At a robot's elbow, one piece has to close the main bearing and also carry a levelling plate that swings beside it. Distances are from the outer face of the lower arm's prong, along the elbow's axis.

- Prong: 100 mm bore; the outer ring of a 32013 bearing lies 8 mm deep and is set by a 0.5 mm shim. Its cage needs 90 mm left free
- Seven M10 threads on a 152 mm circle, 45° apart, which leaves one place empty
- A link swings past: in line with the empty place, nothing may stand more than 66 mm from the axis
- The plate turns on two 32010 bearings (50 x 80 x 20) with a 20 mm spacer between them; the inner rings start at 32 mm, and no more than 56 mm across may bear on them
- Its seal runs on 60 mm, from 22 to 30 mm
- An end washer clamps the inner rings
- Radial load up to 12 kN, acting as far out as 130 mm
- Quantity: 150 a year

Cap and axle are made as one, because a separate axle would need its own joint in the little room before the seal. The piece is turned from 42CrMo4, with a flange 180 mm across and 18 mm thick.

Under the flange a 99.95 mm spigot reaches in 7.5 mm and presses on the shim. A 90 mm recess in it clears the cage.

Outward, a 60 mm land carries the seal up to 30 mm. A 56 mm step ends at 32 mm as the bearings' shoulder. The 50.02 mm journal then runs to 91.5 mm, half a millimetre short of the rings, so that the end washer clamps them and not the pin. It is held by an M10 thread.

At the journal's root 12 kN on a lever of 130 - 32 = 98 mm gives 96 MPa.

A flat is milled 66 mm from the axis for the passing link. It lies at the empty place of the circle; seven counterbored holes take the M10 screws.

The model, in build123d:

```python
"""Plate trunnion."""

import math
from typing import NamedTuple
from build123d import *

class Ring(NamedTuple):
    """Screws evenly spaced on a circle."""

    size: int
    circle: float
    count: int
    start: float = 0
    left_out: int = 0  # so many places, from the start on, have no screw

    def points(self):
        return [polar(self.circle / 2, self.start + 360 * k / self.count) for k in range(self.left_out, self.count)]


class Bearing(NamedTuple):
    bore: float
    outer: float
    width: float


class Fork(NamedTuple):
    """A pivot whose pin is tight in the middle member, with a taper roller bearing and a cap in each prong."""

    bearing: Bearing
    middle: float  # half width of the middle member
    gap: float  # half width between the prongs
    face: float  # half width over the prongs
    spigot: float  # how far a cap reaches in
    seal: Bearing
    cap: float
    cap_thick: float
    screws: Ring
    far_screws: Ring | None = None  # if the far cap's differ

    @property
    def cap_screws(self):
        """Of the near and of the far cap."""
        return self.screws, self.far_screws or self.screws

    @property
    def seat(self):
        """The middle member's bore, which the pin's leading journal passes freely."""
        return self.bearing.bore + 1


def polar(radius, angle):
    return radius * math.cos(math.radians(angle)), radius * math.sin(math.radians(angle))


PITCH = {3: 0.5, 4: 0.7, 5: 0.8, 6: 1, 8: 1.25, 10: 1.5, 12: 1.75, 16: 2, 20: 2.5, 24: 3}
TAP_DRILL = {3: 2.5, 4: 3.3, 5: 4.2, 6: 5, 8: 6.8, 10: 8.5, 12: 10.2, 16: 14, 20: 17.5, 24: 21}
CLEAR = {3: 3.4, 4: 4.5, 5: 5.5, 6: 6.6, 8: 9, 10: 11, 12: 13.5, 16: 17.5, 20: 22, 24: 26}
SINK = {4: 8, 5: 10, 6: 11, 8: 15, 10: 18, 12: 20, 16: 26}
THREAD_DEPTH = {3: 8, 4: 9, 5: 11, 6: 13, 8: 17, 10: 20, 12: 24, 16: 28}
DRILL_POINT = 140
LEAD_IN = 1
EDGE_BREAK = 0.5  # on cut edges that a hand meets
TIGHT = 0.02  # close fits on journals and pilots, and light press fits
SLIP = 0.05  # spigots in their bores
SHIM = 0.5  # under each bearing cap; its thickness is chosen at assembly to set the preload
CAGE_ROOM = {68: 60, 80: 72, 100: 90}  # by a taper roller bearing's outside: the least bore of what bears on its outer ring
NIP = 0.5  # an overhung pin ends so far short of its inner rings, so that its end plate clamps them
B32010 = Bearing(50, 80, 20)
B32013 = Bearing(65, 100, 23)
ELBOW_SCREWS = Ring(10, 152, 8, 22.5)
PLATE_TRUNNION_SCREWS = ELBOW_SCREWS._replace(start=-ELBOW_SCREWS.start, left_out=1)  # its flat takes the first screw's place
ELBOW_PIVOT = Fork(B32013, 91, 95, 146, 8, Bearing(80, 100, 10), 180, 18, ELBOW_SCREWS, PLATE_TRUNNION_SCREWS)
HUB_R, HUB_Y, HUB_SEAL = 66, 168, Bearing(60, 72, 8)  # the elbow plate's hub
TRUNNION_FLAT = HUB_R  # from the axis to the flange's flat: room for the link that swings past
END_WASHER = 56
END_SCREW = 10
CAGE_STEP = 2  # so far before the inner rings, the pin is stepped down to the end washer's diameter
HUB_SEAT_Y, HUB_SPACER = HUB_Y + HUB_SEAL.width + 2, 20
FAR = (0, 1, 0)
UP = (0, 0, 1)
DOWN = (0, 0, -1)
FRONT = (1, 0, 0)
CEILING = (Align.CENTER, Align.CENTER, Align.MAX)


def facing(way, x=0, y=0, z=0):
    """A place on a face that looks that way."""
    return Location(Plane((x, y, z), x_dir=FAR if way[0] else FRONT, z_dir=way))


def spread(places, ring):
    return [place * Pos(*point) for place in places for point in ring.points()]


def turned(profile):
    """A solid of revolution about Z from (radius, height) or (radius, height, fillet)."""
    with BuildPart() as part:
        with BuildSketch(Plane.XZ) as section:
            Polygon(*[p[:2] for p in profile], align=None)
            for p in profile:
                if len(p) > 2:
                    fillet(section.vertices().sort_by_distance((p[0], p[1], 0))[0], p[2])
        revolve(axis=Axis.Z)
    return part.part


def point_height(d):
    return d / 2 / math.tan(math.radians(DRILL_POINT / 2))


def through(d, depth):
    Cylinder(d / 2, depth, align=CEILING, mode=Mode.SUBTRACT)


def tapped(size, depth=None):
    """A blind thread, drilled three pitches deeper."""
    depth, core = depth or THREAD_DEPTH[size], TAP_DRILL[size]
    deep = depth + 3 * PITCH[size]
    add(turned([(0, 0), (size / 2, 0), (size / 2, -depth), (core / 2, -depth), (core / 2, -deep), (0, -deep - point_height(core))]), mode=Mode.SUBTRACT)


def counterbored(size, depth, sink=None):
    through(CLEAR[size], depth)
    through(SINK[size], sink or size + 0.5)


def milled_flat(d, distance, angle, foot, top):
    """On a round of that diameter about Z, looking toward the angle, with its upper edge broken."""
    with BuildSketch(Plane.XZ.rotated((0, 0, angle)), mode=Mode.PRIVATE) as section:
        Polygon((distance, foot), (d, foot), (d, top), (distance - EDGE_BREAK, top), (distance, top - EDGE_BREAK), align=None)
    extrude(section.sketch, amount=d / 2, both=True, mode=Mode.SUBTRACT)


def eased(profile, *where, size=0.5):
    """The profile with a chamfer at the corners of those numbers."""
    out = []
    for k, p in enumerate(profile):
        if k not in where:
            out.append(p)
            continue
        for q in (profile[k - 1], profile[(k + 1) % len(profile)]):
            run = math.dist(p, q)
            out.append((p[0] + (q[0] - p[0]) * size / run, p[1] + (q[1] - p[1]) * size / run))
    return out


def cap_profile(d, thick, bearing, spigot, hollow):
    """The flange bears on z = 0; the spigot under it preloads the bearing's outer ring through a shim."""
    outer, inner = (bearing.outer - SLIP) / 2, CAGE_ROOM[bearing.outer] / 2
    return eased([(0, hollow), (inner, hollow), (inner, SHIM - spigot), (outer, SHIM - spigot), (outer, 0), (d / 2, 0), (d / 2, thick), (0, thick)], 3, 5, 6)


def cap_sink(screws, thick):
    return min(screws.size + 0.5, thick - 3)


def flanged(profile, screws, thick, end=None):
    """A turned piece with a ring of counterbored holes, and a thread in its end at that height."""
    with BuildPart() as part:
        add(turned(profile))
        with Locations(*spread([Pos(0, 0, thick)], screws)):
            counterbored(screws.size, thick, cap_sink(screws, thick))
        if end:
            with Locations(facing(UP if end > 0 else DOWN, z=end)):
                tapped(END_SCREW)
    return part.part


def trunnion_profile(steps):
    """An elbow cap that carries a pin of those steps: (diameter, height at which it ends)."""
    thick, pin, z = ELBOW_PIVOT.cap_thick, [], ELBOW_PIVOT.cap_thick
    for d, top in steps:
        pin, z = [*pin, (d / 2, z), (d / 2, top)], top
    return cap_profile(ELBOW_PIVOT.cap, thick, B32013, ELBOW_PIVOT.spigot, -3)[:-1] + eased([*pin, (0, z)], *range(1, len(pin), 2), size=LEAD_IN)


HUB_END = HUB_SEAT_Y + 2 * B32010.width + HUB_SPACER - NIP - ELBOW_PIVOT.face
PLATE_TRUNNION = trunnion_profile([(HUB_SEAL.bore, HUB_SEAT_Y - ELBOW_PIVOT.face - CAGE_STEP), (END_WASHER, HUB_SEAT_Y - ELBOW_PIVOT.face), (B32010.bore + TIGHT, HUB_END)])

with BuildPart() as trunnion:
    add(flanged(PLATE_TRUNNION, PLATE_TRUNNION_SCREWS, ELBOW_PIVOT.cap_thick, HUB_END))
    milled_flat(ELBOW_PIVOT.cap, TRUNNION_FLAT, PLATE_TRUNNION_SCREWS.start, 0, ELBOW_PIVOT.cap_thick)

result = trunnion.part
```
